A prosthetic finger is pushed shut by hand and must open by itself. This spring does it at the knuckle of the index and middle fingers: 200 a year.

Origin at the knuckle centre; X along the straight finger, Z to its back, Y across, mm. The spring sits on a 13 mm arbor between walls at Y -4.8 and 4.5, inside a room of 8.5 radius. One end rests on a fixed pad whose near corner is 10 out and 3.5 backward along a line 35 degrees palmward of X, at Y 3.9. The other end pushes under a 1.5 mm pin on the finger, at (21.3, -4.4) when straight. It gets there through a slot 1.9 wide at Y 0.

The finger turns 0 to 90 degrees. I want at least 40 N mm when straight. Draw it at 27 degrees. It gets wet.

At least 40 N mm at the start of a 90 degree swing asks for a soft spring with plenty of preload, so I use all the width there is. Wire of 1.1 mm in 301 spring steel, which stands the wet, is coiled to 15 mm mean diameter with 6.7 turns when straight. The rate is 190,000 x 1.1^4 / (64 x 15 x 6.7) = 43 N mm per radian, or 0.75 per degree. With 67 degrees of preload it gives 50 N mm straight and 118 fully bent. Plain bending stress is then 32 x 118 / (3.14 x 1.1^3) = 900 MPa.

With the finger straight, the bore of 13.9 mm leaves 0.45 mm a side on the arbor. The coil tightens as the finger bends, and at 90 degrees 0.17 mm a side is left. The part is drawn loaded, so it must not be wound to the drawn shape: free, it has 6.54 turns of 15.4 mm mean diameter, and its legs stand 67 degrees short of their places in the straight finger. Wound to 15 mm free, it would grip the arbor just before full bend. The coil starts at Y 3.9, in line with the pad, and the short leg runs straight out to the pad's corner. The long leg leaves the coil's other end, so it is cranked to the middle plane to enter the slot, then kneed to lie under the pin.

The part in FreeCAD (millimetres):

```python
"""Knuckle spring radial."""

import math

import FreeCAD as App
import Part
from FreeCAD import Vector

TOOTH_PITCH = 9
SCREW_ANGLES = (46, -116)
SEAT_WAY = sum(SCREW_ANGLES) / 2
KEY_U = 10
PAD_V = 3.5
PIN_D = 1.5
PROP_PIVOT = (21.3, -4.4)
KNUCKLE_R = 7.5
KNUCKLE_WIRE = 1.1
KNUCKLE_PITCH = 1.15
KNUCKLE_TURNS = 7
LONG_ROOT, CRANK, LONG_LEG, KNEE_R = 41, (3.8, 8), 12.4, 1.7  # the long leg is cranked to the middle, and bears under the pin on the finger
SHORT_LEG, COIL_START_Y = 9, 3.9  # the short leg bears on the fixed pad


def polar(r, angle, start=(0, 0)):
    return start[0] + r * math.cos(math.radians(angle)), start[1] + r * math.sin(math.radians(angle))


def heading(a, b):
    return math.degrees(math.atan2(b[1] - a[1], b[0] - a[0]))


def tangent(centre, r, point, side):
    """Heading from a circle's centre to where a line from point touches it, on the left (1) or right (-1)."""
    return heading(centre, point) + side * math.degrees(math.acos(r / math.dist(centre, point)))


def fillet_polyline(points, radius):
    """The edges of a polyline, in order, with its inner corners rounded."""
    edges, start = [], points[0]
    for before, corner, after in zip(points, points[1:], points[2:]):
        back = (before - corner).normalize()
        ahead = (after - corner).normalize()
        half = back.getAngle(ahead) / 2
        reach = radius / math.tan(half)
        arc_start, arc_end = corner + back * reach, corner + ahead * reach
        arc_middle = corner + (back + ahead).normalize() * (radius / math.sin(half) - radius)
        edges.append(Part.LineSegment(start, arc_start).toShape())
        edges.append(Part.Arc(arc_start, arc_middle, arc_end).toShape())
        start = arc_end
    edges.append(Part.LineSegment(start, points[-1]).toShape())
    return edges


def wound_wire(wire_d, r, pitch, angle, first_leg, last_leg):
    """A left-handed coil about Y, wound through that angle from the end of the first leg to the start of the last."""
    root = first_leg[-1]
    y_axis = Vector(0, 1, 0)
    x_dir = Vector(root.x, 0, root.z).normalize()
    to_root = App.Rotation(x_dir, y_axis.cross(x_dir), y_axis, "ZXY")
    count = round(angle / 90)
    step = angle / count
    rise = pitch * step / 360
    quarter_turns = []
    for k in range(count):
        quarter = Part.makeHelix(pitch, rise, r, 0, True).Edges[0]
        place = App.Placement(Vector(0, root.y + k * rise, 0), App.Rotation(y_axis, -k * step) * to_root)
        quarter_turns.append(quarter.transformed(place.toMatrix(), True))
    path = Part.Wire(fillet_polyline(first_leg, KNEE_R) + quarter_turns + fillet_polyline(last_leg, KNEE_R))
    profile = Part.Wire([Part.makeCircle(wire_d / 2, first_leg[0], first_leg[1] - first_leg[0])])
    return path.makePipeShell([profile], True, False)


def knuckle_wire(tooth):
    """The long leg from its tip to its root, the short one from its root to its tip, and the angle wound between them."""
    flexion, r = tooth * TOOTH_PITCH, KNUCKLE_WIRE / 2
    short_angle = SEAT_WAY + tangent((0, 0), KNUCKLE_R + r, (KEY_U, PAD_V), -1)
    wound = 360 * KNUCKLE_TURNS + short_angle - LONG_ROOT + flexion
    root, short_root, y = polar(KNUCKLE_R, LONG_ROOT), polar(KNUCKLE_R, short_angle), COIL_START_Y - KNUCKLE_PITCH * wound / 360
    elbow, knee = (polar(length, LONG_ROOT - 90, root) for length in CRANK)
    tip = polar(LONG_LEG, tangent(PROP_PIVOT, PIN_D / 2 + r, knee, 1) + 90, knee)
    flex = App.Rotation(Vector(0, 1, 0), flexion)
    long_leg = [flex.multVec(Vector(x, side, z)) for (x, z), side in ((tip, 0), (knee, 0), (elbow, y), (root, y))]
    return long_leg, [Vector(x, COIL_START_Y, z) for x, z in (short_root, polar(SHORT_LEG, short_angle + 90, short_root))], wound


def make_knuckle_spring(tooth):
    long_leg, short_leg, wound = knuckle_wire(tooth)
    return wound_wire(KNUCKLE_WIRE, KNUCKLE_R, KNUCKLE_PITCH, wound, long_leg, short_leg)


result = make_knuckle_spring(3)
Part.show(result)
```
